- Upper long member of a welded machine stand; one runs along each side and carries half of the bed.
- It fills the space between the front and rear posts, which are 50 × 50 mm and 1,030 mm apart, face to face. The posts close its ends.
- Its top is level with the post tops, 405 mm above the base. A steel pad 50 mm wide is welded along the whole top.
- Below it the opening for the sheet panels is 355 mm high, and the panels lie flush with the outer faces of posts and rail.
- Load: machine 830 kg and 500 N on its table. Taken whole and halved between the two sides, that is 4.3 kN, spread along the rail. The tool's thrust doesn't reach it.
- Indoors, dry. 80 needed a year.

Posts, pad and panel opening leave a space 50 mm wide and 50 mm high, so a square tube of that size fits flush on every side. What remains to choose is the wall.

With 4 mm the section modulus is about 9,300 mm³ at the weakest place, mid-length. The spread load gives 4,300 × 1,030 / 8 / 9,300 = 60 MPa there. That ignores the help of the pad and the bed, and is about a quarter of what S235 yields at.

The tube is sawn square to 1,030 mm and welded between the posts. It would then be sealed, and the air heated by the last weld would blow through the seam. A 4 mm vent lets it out. The vent is in the underside, because the pad covers the top.

The part in build123d (millimetres):

```python
"""Stand side rail."""

from functools import cache
from build123d import *

def both(size):
    return -size, size


BASE_L = 1130
TUBE, TUBE_WALL, TUBE_R, TUBE_VENT = 50, 4, 6, 4
BAY_L = BASE_L - 2 * TUBE
ALONG_X = Plane.YZ
ORIGIN = [(0, 0)]
CUT = Mode.SUBTRACT


def disc(d, z0, z1, at=ORIGIN, on=Plane.XY, mode=Mode.ADD):
    with Locations(*[on.location * Pos(u, v, (z0 + z1) / 2) for u, v in at]):
        Cylinder(d / 2, abs(z1 - z0), mode=mode)


def bore(d, z0, z1, at=ORIGIN, on=Plane.XY):
    disc(d, z0, z1, at, on, CUT)


def prism(sketch, z0, z1, on=Plane.XY, mode=Mode.ADD):
    extrude(on.offset(z0) * sketch, amount=z1 - z0, dir=on.z_dir, mode=mode)


def outline(*points):
    with BuildSketch() as sketch:
        with BuildLine():
            Polyline(*points, close=True)
        make_face()
    return sketch.sketch


def rounded(w, h, r, at=ORIGIN, angle=0):
    with BuildSketch() as sketch:
        with Locations(*at):
            RectangleRounded(w, h, r, rotation=angle)
    return sketch.sketch


def box_tube(height, length, mitred=False):
    """Hollow section along x, standing on z = 0; the mitres shorten its +y side."""
    middle = [(0, height / 2)]
    prism(rounded(TUBE, height, TUBE_R, middle), -length / 2, length / 2, ALONG_X)
    prism(rounded(TUBE - 2 * TUBE_WALL, height - 2 * TUBE_WALL, TUBE_R - TUBE_WALL, middle), -length / 2, length / 2, ALONG_X, CUT)
    for side in both(1) if mitred else ():
        prism(outline((side * (length / 2 + 1), -TUBE / 2 - 1), (side * (length / 2 + 1), TUBE / 2 + 1), (side * (length / 2 - TUBE - 1), TUBE / 2 + 1)), 0, height, mode=CUT)


@cache
def square_tube(length, vented=TUBE):
    with BuildPart() as tube:
        box_tube(TUBE, length)
        bore(TUBE_VENT, TUBE / 2, vented)  # lets the air out as the tube is welded shut
    return tube.part


result = square_tube(BAY_L, vented=0)
```
